- On a crawler's parallelogram arm, the lower links swing further out than the upper ones. This part holds the upper end of a lower link away from the head's carrier.
- Datum: the carrier's side face; z points outward.
- Carrier: aluminium, with an M6 thread 9 mm deep.
- The link turns on a brass sleeve whose inner end is 7.96 mm in diameter and sits 1.5 mm deep; the sleeve's seat face is at z 13. An M5 screw clamps it and reaches 8.2 mm below that face.
- The link's middle runs at z 15.25 and pulls or pushes sideways with about 80 N.
- Sewage, and knocks from the pipe wall.
- 120 a year.

A round post with a thread at each end does this job, so it is turned from stainless 303 bar, which needs no coating in sewage.

The body is 13 mm in diameter and 13 mm long. Its shoulder pulls up flat on the carrier and takes the bending. Even if the 4.6 mm undercut behind the shoulder carried it alone, 80 N x 15.25 mm would give about 130 MPa, below the steel's yield. The undercut lets the M6 thread run out, so the shoulder can seat. The stud is 8 mm long, 1 mm short of the hole's depth.

At the outer end, an 8 mm pilot, 1.5 deep, centres the sleeve, so the M5 screw only clamps and doesn't carry the link. The M5 thread goes on for 7.9 mm below it, more than the screw reaches.

Two flats, 11 mm across, take a spanner for tightening.

The part in CadQuery (millimetres):

```python
"""Pivot post. Sets a lower link off from the carrier; M6 into its side."""

from math import radians, tan
import cadquery as cq

SIDES = (1, -1)
PITCH = {1.6: 0.35, 2: 0.4, 2.5: 0.45, 3: 0.5, 4: 0.7, 5: 0.8, 6: 1, 8: 1.25}
DRILL_POINT = 140
HOUSING_HALF = 23.5
PIVOT_D = 8
PIVOT_PILOT = 1.5
LOWER_FACE = 36.5
POST_STUD = 8


def pivot_seat(z):
    """A pilot for the pivot sleeve, and the thread of its screw."""
    drill = 5 - PITCH[5]
    bottom = z - PIVOT_PILOT - 9.2
    return (
        cq.Workplane("XZ")
        .polyline([
            (0, z),
            (PIVOT_D / 2, z),
            (PIVOT_D / 2, z - PIVOT_PILOT),
            (5 / 2, z - PIVOT_PILOT),
            (5 / 2, z - PIVOT_PILOT - 7.9),
            (drill / 2, z - PIVOT_PILOT - 7.9),
            (drill / 2, bottom),
            (0, bottom - drill / 2 / tan(radians(DRILL_POINT / 2))),
        ])
        .close()
        .revolve(360, (0, 0), (0, 1))
    )


length = LOWER_FACE - HOUSING_HALF
stud = (
    cq.Workplane("XY", origin=(0, 0, -POST_STUD))
    .circle(6 / 2)
    .extrude(POST_STUD - 1.5)
    .faces("<Z")
    .chamfer(0.6)
)
neck = cq.Workplane("XY", origin=(0, 0, -1.5)).circle(4.6 / 2).extrude(1.5)
flats = (  # flats for a spanner
    cq.Workplane("XY", origin=(0, 0, 2))
    .pushPoints([(side * (5.5 + 8) / 2, 0) for side in SIDES])
    .rect(8 - 5.5, 14)
    .extrude(6)
)
post = (
    cq.Workplane("XY")
    .circle(13 / 2)
    .extrude(length)
    .faces(">Z")
    .chamfer(0.3)
    .union(neck)
    .union(stud)
    .cut(pivot_seat(length))
    .cut(flats)
)

result = post
```
